All positions are behind the motor's mounting face; minus is in front.
- Carries a servo motor's rotor and drives the machine: 54 N m peak, 3,000 rpm, 1,470 N across and 490 N along at the tip.
- Output: 35 mm diameter, tip at -79, 76 mm usable, seat for a 10 x 8 key, 60 mm long, open at the tip.
- A 40 mm lip seal may run at 1 to 9.
- Front bearing 40 x 80 x 18 from 16, fixed both ways. Rear bearing 30 x 62 x 16 from 236.2.
- A loose clamp plate, bore 48 mm, lies at 34 to 43.5 and must be able to slide back 1.5 mm.
- Rotor core and end plates, bore 48 mm, from 60 to 198, pushed on from the rear. The core's sheets have a tab 5.9 mm wide, 2.5 mm high.
- Encoder coupling, bore 10 mm, set screw, from 267.5 to 274.
- A guide sleeve slips on behind the rear bearing during assembly.
- 4,000 a year.

Diameters step down both ways from one 54 mm collar at 45 to 60 mm, so the core goes on from the rear and the clamp plate and front bearing from the front. The collar also keeps the plate captive.

It is turned from C45 bar, milled, then ground between centres on its seats. The front bearing sits between a 47 mm shoulder and a circlip. The circlip's 37.5 mm groove sees the highest bending stress: 1,470 N × 95 mm over 5,180 mm³ is 27 MPa before the notch, which C45 takes easily.

The core seat is 48.06 mm, a press fit. A slot 6 mm wide receives the tabs and runs out past the seat's rear end, so each sheet is clocked from the start. Behind the core the shaft drops to a 42 mm waist, then 37 mm as the rear bearing's shoulder. A 20 mm journal takes the guide sleeve, and a 9.98 mm stub with a 0.5 mm flat takes the coupling and its screw.

The model, in build123d:

```python
"""Shaft."""

import math
from build123d import *

LEAD_IN = 0.5
KEEPER_T = 9.5
KEEPER_FLOAT = 1.5
FRAME_AT, FRAME_L = 19, 236
FRAME_END = FRAME_AT + FRAME_L
SHEET, SHEETS, STACK_AT = 0.5, 260, 64
STACK = SHEET * SHEETS
STACK_END = STACK_AT + STACK
CORE_BORE = 48
CORE_PRESS = 0.06
CORE_KEY_W, CORE_KEY_H, CORE_KEY_PLAY = 6, 2.5, 0.1  # a tab on each sheet lies in a slot of the shaft
BALANCE_T = 4
SHAFT_D, SHAFT_OUT, SHAFT_USABLE, SHAFT_BLEND = 35, 79, 76, 1
KEY_W, KEY_DEPTH, KEY_L = 10, 5, 60  # JIS B1301 seat for a 10 x 8 key, open at the tip
CENTRE_D = 4.5
FRONT_BEARING, FRONT_BEARING_AT = (40, 80, 18), 16  # 6208
REAR_BEARING = (30, 62, 16)  # 6206
WAVE_GAP = 2.8
REAR_BEARING_AT = FRAME_END - WAVE_GAP - REAR_BEARING[2]
BEARING_PRESS = 0.01
COLLAR_PLAY = 0.05
FRONT_CLIP = dict(groove=37.5, t=1.75, slot=1.85, back=4.4, lug=6, hole=2.5, gap=5.6)  # DIN 471 40
FRONT_SHOULDER_D, CORE_SHOULDER_D, WAIST_D, REAR_SHOULDER_D = 47, 54, 42, 37
STUB_D, STUB_AT, STUB_END, STUB_FLAT, STUB_PLAY = 10, 266.5, 274.5, 0.5, 0.02
GUIDE_D = 20  # takes the guide sleeve that leads the rotor through the stator
COUPLING_AT = 267.5


def outline(corners, plane=Plane.XY):
    """A face through corners (u, v) or (u, v, radius)."""
    with BuildSketch(plane) as face:
        with BuildLine():
            Polyline([c[:2] for c in corners], close=True)
        make_face()
        for u, v, *radius in corners:
            if radius:
                fillet(face.vertices().sort_by_distance((u, v, 0))[0], radius[0])
    return face.sketch


def section(corners):
    """Half a section of a round piece, through corners (r, z) or (r, z, radius)."""
    return outline(corners, Plane.XZ)


def tube_section(inside, outside, start, end):
    return section([(inside / 2, start), (outside / 2, start), (outside / 2, end), (inside / 2, end)])


KEEPER_AT = FRONT_BEARING_AT + FRONT_BEARING[2]
CORE_SEAT_AT = STACK_AT - BALANCE_T
CORE_SEAT_END = STACK_END + BALANCE_T
WAIST_AT = CORE_SEAT_END + 11
CLIP_AT = FRONT_BEARING_AT - FRONT_CLIP["t"]
COLLAR_AT = KEEPER_AT + KEEPER_T + KEEPER_FLOAT  # the keeper is captive between the bearing and this collar
CORE_SLOT_FLOOR = CORE_BORE / 2 - CORE_KEY_H - 2 * CORE_KEY_PLAY
CENTRE_DEPTH = CENTRE_D / 2 / math.tan(math.radians(30))


def shaft_ends(stock=0.0):
    """The shaft's outline from each end up to its thickest collar; stock is what the ground seats keep before grinding."""
    end, collar, seat = SHAFT_D / 2 + stock, (FRONT_BEARING[0] - COLLAR_PLAY) / 2 + stock, (FRONT_BEARING[0] + BEARING_PRESS) / 2 + stock
    core, rear, stub = (CORE_BORE + CORE_PRESS) / 2 + stock, (REAR_BEARING[0] + BEARING_PRESS) / 2 + stock, (STUB_D - STUB_PLAY) / 2
    step, thick, guide = SHAFT_USABLE - SHAFT_OUT, CORE_SHOULDER_D / 2, GUIDE_D / 2
    rear_end = REAR_BEARING_AT + REAR_BEARING[2]
    front = [(SHAFT_D / 2 - 1, -SHAFT_OUT), (end, 1 + stock - SHAFT_OUT), (end, step, SHAFT_BLEND), (collar - stock - 1, step), (collar, step + 1 + stock), (collar, CLIP_AT), (seat, FRONT_BEARING_AT), (seat, KEEPER_AT),
             (FRONT_SHOULDER_D / 2, KEEPER_AT), (FRONT_SHOULDER_D / 2, COLLAR_AT), (thick - LEAD_IN, COLLAR_AT), (thick, COLLAR_AT + LEAD_IN)]
    back = [(stub - LEAD_IN, STUB_END), (stub, STUB_END - LEAD_IN), (stub, STUB_AT), (guide - 1, STUB_AT), (guide, STUB_AT - 1), (guide, rear_end), (rear - stock - 1, rear_end), (rear, rear_end - 1 - stock),
            (rear, REAR_BEARING_AT), (REAR_SHOULDER_D / 2, REAR_BEARING_AT), (REAR_SHOULDER_D / 2, REAR_BEARING_AT - 10), (WAIST_D / 2, REAR_BEARING_AT - 14),
            (WAIST_D / 2, WAIST_AT), (core, CORE_SEAT_END + 0.5 - 3.5 * stock), (core, CORE_SEAT_AT), (thick, CORE_SEAT_AT)]
    return front, back


front, back = shaft_ends()
with BuildPart() as shaft:
    revolve(section([(0, CENTRE_DEPTH - SHAFT_OUT), (CENTRE_D / 2, -SHAFT_OUT), *front, *reversed(back), (CENTRE_D / 2, STUB_END), (0, STUB_END - CENTRE_DEPTH)]), Axis.Z)
    revolve(tube_section(FRONT_CLIP["groove"], CORE_SHOULDER_D, FRONT_BEARING_AT - FRONT_CLIP["slot"], FRONT_BEARING_AT), Axis.Z, mode=Mode.SUBTRACT)
    with BuildSketch(Plane.YZ.offset(SHAFT_D / 2 - KEY_DEPTH)), Locations((0, -SHAFT_OUT)):
        SlotOverall(2 * KEY_L, KEY_W, rotation=90)
    extrude(amount=KEY_DEPTH, mode=Mode.SUBTRACT)
    with BuildSketch(Plane.YZ.offset(CORE_SLOT_FLOOR)), Locations((0, (STACK_AT + WAIST_AT) / 2)):
        SlotCenterToCenter(WAIST_AT - STACK_AT, CORE_KEY_W, rotation=90)
    extrude(amount=2 * CORE_KEY_H, mode=Mode.SUBTRACT)
    with Locations((STUB_D / 2 - STUB_FLAT, 0, COUPLING_AT)):
        Box(STUB_D, STUB_D, STUB_D, align=(Align.MIN, Align.CENTER, Align.MIN), mode=Mode.SUBTRACT)

result = shaft.part
```
